- Floor of a turning ball shooter, about 3 kg in all; everything on the turret stands on it.
- Datum: turret axis, at the floor's underside; y is to the front, x to the left.
- Below: gear hub with four M4 screws on 80 radius, at 45 degrees.
- Through the middle: balls of 127 mm.
- Flywheel: 72 across, 70 wide, axis at y 90, 36 up.
- Toothed arm: 6 thick, at x −81, dips through between y 35 and 55.
- M4 screws from above or below: side walls at x ±93 (y 112, 50, −62) and x ±86 and ±70 (y −100); bearing supports x ±55 (y 104, 76); front wall x ±70 (y 126); ball guide x ±6 (y −96).
- Magnet holder: 170 out, 40 degrees right of straight back, two 2.9 mm screws 11 apart.
- Nothing beyond 182 radius.
- In a crash: 170 N, 60 up.
- One a year.

Every neighbour screws to its upper or lower face, so it stays a flat plate: 3 mm aluminium 5052, cut by laser in one pass with all its holes and anodised. There are no bends and nothing to machine.

The outline is 196 x 258, with a lug that carries the magnet holder out to 177 radius. The ball's opening is 142 across and leaves about 7 mm of metal inside the gear screws.

The flywheel reaches right down to the underside, so a slot 76 wide runs forward out of the ball opening, with 3 mm on each side of the rotor. A second slot, 9 x 50, clears the toothed arm. Four rounded windows save weight.

In a crash, 170 N acting 60 up pulls on the gear screws, whose pairs stand 113 apart: 170 × 60 / 113 = 90 N on a pair. That is little for M4 in 3 mm plate.

The part in build123d (millimetres):

```python
"""Shooter base. The origin is the brief's datum, but y points to the rear here, so every y has the opposite sign to the brief's."""

import math
from functools import cache
from build123d import *

M4_CLEAR = 4.3
M3_CLEAR = 3.4
RING_INNER_HOLES = 80
THROAT_D = 142
BASE_T = 3
BASE_FRONT = -134
BASE_REAR = 124
CHEEK_X = 88
CHEEK_T = 10
CHEEK_OUT = CHEEK_X + CHEEK_T
CHEEK_SCREWS = (-112, -50, 62)  # y
GUSSET_Y = 100
GUSSET_SCREWS = (2, 18)
FRONT_WALL_FEET = [(-70, -126), (70, -126)]
FLY = (-90, 327)  # y of the flywheel's shaft, and its height above the ground, where this plate's underside is at 291
FLY_D = 72
PEDESTAL_X = 48
PEDESTAL_FOOT = (14, 40, 11)
PEDESTAL_SCREWS = 28
HOOD_SLOT = 76
HOOD_PAD_X = 78
HOOD_ARM_T = 6
BRIDGE_SCREWS = [(-6, 96), (6, 96)]
FLAG_R = 170
FLAG_ANGLE = 130
FLAG = (14, 20, 20)
FLAG_SCREWS = 11


def polar(r, angle, centre=(0, 0)):
    return centre[0] + r * math.cos(math.radians(angle)), centre[1] + r * math.sin(math.radians(angle))


FLAG_AT = polar(FLAG_R, FLAG_ANGLE)
GEAR_SCREWS = [polar(RING_INNER_HOLES, 45 + 90 * k) for k in range(4)]
FLAG_HOLES = [polar(k * FLAG_SCREWS / 2, FLAG_ANGLE + 90, FLAG_AT) for k in (-1, 1)]
CHEEK_HOLES = [(CHEEK_T / 2, y) for y in CHEEK_SCREWS] + [(-x, GUSSET_Y) for x in GUSSET_SCREWS]  # outward of the inner face, y
CHEEK_FEET = [(s * (CHEEK_X + x), y) for s in (-1, 1) for x, y in CHEEK_HOLES]
PEDESTAL_HOLES = [(k * PEDESTAL_SCREWS / 2, PEDESTAL_FOOT[0] / 2) for k in (-1, 1)]  # rearward of the flywheel's axis, and outward of the inner face
PEDESTAL_FEET = [(s * (PEDESTAL_X + x), FLY[0] + y) for s in (-1, 1) for y, x in PEDESTAL_HOLES]


@cache
def make_shooter_base():
    with BuildPart() as base:
        with BuildSketch() as outline:
            with Locations((0, (BASE_FRONT + BASE_REAR) / 2)):
                Rectangle(2 * CHEEK_OUT, BASE_REAR - BASE_FRONT)
            with Locations(Location((*polar(FLAG_R - 15, FLAG_ANGLE), 0), FLAG_ANGLE)):  # lug for the home flag
                Rectangle(30 + FLAG[0], FLAG[1] + 2)
            fillet(outline.vertices(), 3)
            Circle(THROAT_D / 2, mode=Mode.SUBTRACT)
            with Locations((0, FLY[0] + 10)):  # the flywheel dips in here
                RectangleRounded(HOOD_SLOT, FLY_D - 10, 3, mode=Mode.SUBTRACT)
            with Locations((-HOOD_PAD_X - HOOD_ARM_T / 2, FLY[0] + 36)):  # the hood's sector dips in here
                RectangleRounded(HOOD_ARM_T + 3, 50, 2, mode=Mode.SUBTRACT)
            with Locations([(s * 40, 98) for s in (-1, 1)]):  # windows save weight
                RectangleRounded(44, 34, 8, mode=Mode.SUBTRACT)
            with Locations([(s * 74, -101) for s in (-1, 1)]):
                RectangleRounded(20, 30, 8, mode=Mode.SUBTRACT)
            with Locations(GEAR_SCREWS + CHEEK_FEET + PEDESTAL_FEET + FRONT_WALL_FEET + BRIDGE_SCREWS):
                Circle(M4_CLEAR / 2, mode=Mode.SUBTRACT)
            with Locations(FLAG_HOLES):
                Circle(M3_CLEAR / 2, mode=Mode.SUBTRACT)
        extrude(amount=BASE_T)
    return base.part


result = make_shooter_base()
```
